- Job: drives a toggle clamp's rod, 23.7 mm each way in a second, at up to 6 bar (295 N).
- Datum: upper face, z = 0, against the rod's shoulder.
- Rod end: M5, 9 mm long. The joint must not leak from one side of the piston to the other.
- Cylinder: 25 mm bore, hard-anodised aluminium, dry air.
- It carries a double-acting seal 25 x 18 x 2.2, a split ring magnet 24 x 18 x 4 that switches outside the barrel must sense, and a split PTFE wear ring 25 x 22 x 4.
- It is tightened to 2 Nm from below, through the open barrel, while the rod is held.
- On opening, its lower face lands on a 10 mm rubber bumper on the axis.
- 1,500 pieces a year.

Outside switches have to feel the magnet, so the piston must not be magnetic: a steel one would draw the field into itself. 6061-T6 is light and turns quickly.

The body is 24.6 wide and 16 long. That leaves 0.2 mm a side to the bore, so the wear ring runs on it and the metal does not. From the top come the seal, the magnet and the wear ring, in grooves cut in the same chucking as the thread, so all run true to the rod.

The M5 hole is blind, with 10.3 mm of thread for the 9 mm rod end. A through hole would let air creep along the thread. The lower face therefore has no screw head to turn. Two holes, 3 wide, 4 deep and 14 apart, take a pin driver. They lie outside the bumper and end short of the magnet's groove.

The part in CadQuery (millimetres):

```python
"""Piston. z = 0 is its top."""

import math
import cadquery as cq

LEAD_IN = 0.3
PITCH = {3: 0.5, 4: 0.7, 5: 0.8, 6: 1.0}
DRILL_POINT = 140
ROD_M = 5
PISTON_D, PISTON_L, PISTON_THREAD, PISTON_DRILL = 24.6, 16, 10.3, 11.7
KEY_HOLE_D, KEY_HOLE_L, KEY_HOLE_SPAN = 3, 4, 14  # under the piston, for a two-pin driver
SEAL_GROOVE = (18, 1.5, 2.8)  # root diameter, from the piston's top, width
MAGNET_GROOVE = (18, 5.5, 4.1)
WEAR_GROOVE = (22, 10.7, 4.1)


def drilled(at, into, d, depth, thread=0):
    """The room of a blind hole with its drill point; with thread, d is the thread's size and that much of it is tapped."""
    r = (d - PITCH[d] if thread else d) / 2
    mouth = [(d / 2, 0), (d / 2, thread), (r, thread)] if thread else [(r, 0)]
    point = r / math.tan(math.radians(DRILL_POINT / 2))
    hole = (
        cq.Workplane("XZ")
        .polyline([(0, 0), *mouth, (r, depth), (0, depth + point)])
        .close()
        .revolve(360, (0, 0, 0), (0, 1, 0))
    )
    return hole.val().moved(cq.Location(cq.Plane(at, (1, 0, 0), into)))


def lead_in(at, into, d, size=LEAD_IN):
    """The room of a chamfer at a hole's mouth."""
    return cq.Solid.makeCone(d / 2 + size, d / 2 - size, 2 * size, cq.Vector(at), cq.Vector(into))


r, c = PISTON_D / 2, LEAD_IN
grooves = [p for root, down, width in (SEAL_GROOVE, MAGNET_GROOVE, WEAR_GROOVE) for p in ((r, -down), (root / 2, -down), (root / 2, -down - width), (r, -down - width))]
piece = (
    cq.Workplane("XZ")
    .polyline([(0, 0), (r - c, 0), (r, -c), *grooves, (r, c - PISTON_L), (r - c, -PISTON_L), (0, -PISTON_L)])
    .close()
    .revolve(360, (0, 0, 0), (0, 1, 0))
    .cut(drilled((0, 0, 0), (0, 0, -1), ROD_M, PISTON_DRILL, PISTON_THREAD))
    .cut(lead_in((0, 0, 0), (0, 0, -1), ROD_M))
)
for way in (-1, 1):
    piece = piece.cut(drilled((way * KEY_HOLE_SPAN / 2, 0, -PISTON_L), (0, 0, 1), KEY_HOLE_D, KEY_HOLE_L))

result = piece
```
